Background: six sliding vanes seal the chambers of a reversible hydraulic motor that turns a log grapple.

Requirements, with radii from the motor's axis:
- Slides in an 8 mm wide radial slot. The slot's root is at 21.5 mm and its mouth at 38 mm.
- Follows a track whose radius varies between 38.05 and 44 mm, and seals against it in both directions of turning.
- The rotor is 41.97 mm high, and the vane seals at both ends.
- 170 bar on either flank. The same pressure reaches the tip and must not push the vane off the track.
- Two springs press it outward, 22 mm apart along the rotor. Each is 4.7 mm across and 24 mm long when free, with 16 coils of 0.5 mm wire. For assembly they must disappear into the vane.
- Hydraulic oil; 3,000 a year.

The track's low point leaves 16.5 mm above the slot's root, so the vane is 16 mm long. At the high point 10 mm of it is still guided. It is 7.95 mm thick for 0.05 mm of play.

Standing out 6 mm at 170 bar, it bends with about 30 MPa, so wear rather than strength picks hardened tool steel. It is milled from flat bar, then ground on flanks and ends.

The tip has two lips with 2 mm radii, one for each direction. Between them runs a groove 2.5 mm wide and 1.5 mm deep. Two 2 mm holes lead its oil under the root, so the pressure on the tip also acts from below.

Those holes start in the spring pockets, 5 mm across and 11 mm deep. A spring's 16 coils close to 8 mm, so it fits inside completely.

The part in build123d (millimetres):

```python
"""Vane. Its tip is at the origin and points along +x. Two holes lead the oil between its two lips under its root, so that pressure cannot push it in."""

from math import radians, tan
from build123d import *

DRILL_POINT = 118
RING_H = 42
FACE_PLAY, HEAD_PLAY = 0.02, 0.01  # under and over the rotor, which the load draws down
VANE_T = 8
VANE_L = 16
VANE_PLAY = 0.05
LIP_R, TIP_GROOVE_W, TIP_GROOVE_DEPTH, BALANCE_D = 2, 2.5, 1.5, 2
SPRING_PITCH = 22
POCKET_D, VANE_POCKET = 5, 11  # a spring can be pressed right into its vane
ROTOR_H = RING_H - FACE_PLAY - HEAD_PLAY
SPRING_HEIGHTS = [(ROTOR_H - SPRING_PITCH) / 2, (ROTOR_H + SPRING_PITCH) / 2]


def half_section(points):
    """The section of a turned piece from (diameter, z) points, to be revolved about Z."""
    with BuildSketch(Plane.XZ) as section:
        with BuildLine():
            Polyline(*[(d / 2, z) for d, z in points], close=True)
        make_face()
    return section.sketch


def drilled(at, along, d, depth, thread=None, thread_depth=0):
    """The room that a drill leaves, with its point, and a thread at its major diameter."""
    point = d / 2 / tan(radians(DRILL_POINT / 2))
    mouth = [(thread, 0), (thread, thread_depth), (d, thread_depth)] if thread else [(d, 0)]
    with BuildPart() as room:
        revolve(half_section([(0, 0), *mouth, (d, depth), (0, depth + point)]), Axis.Z)
    return Plane(at, z_dir=along) * room.part


with BuildPart() as vane:
    with BuildSketch() as section:
        Rectangle(VANE_L, VANE_T - VANE_PLAY, align=(Align.MAX, Align.CENTER))
        fillet(section.vertices().group_by(Axis.X)[-1], LIP_R)
        Rectangle(2 * TIP_GROOVE_DEPTH, TIP_GROOVE_W, mode=Mode.SUBTRACT)
    extrude(amount=ROTOR_H)
    for z in SPRING_HEIGHTS:
        add(drilled((-VANE_L, 0, z), (1, 0, 0), POCKET_D, VANE_POCKET), mode=Mode.SUBTRACT)
        add(drilled((-VANE_L, 0, z), (1, 0, 0), BALANCE_D, VANE_L), mode=Mode.SUBTRACT)

result = vane.part
```
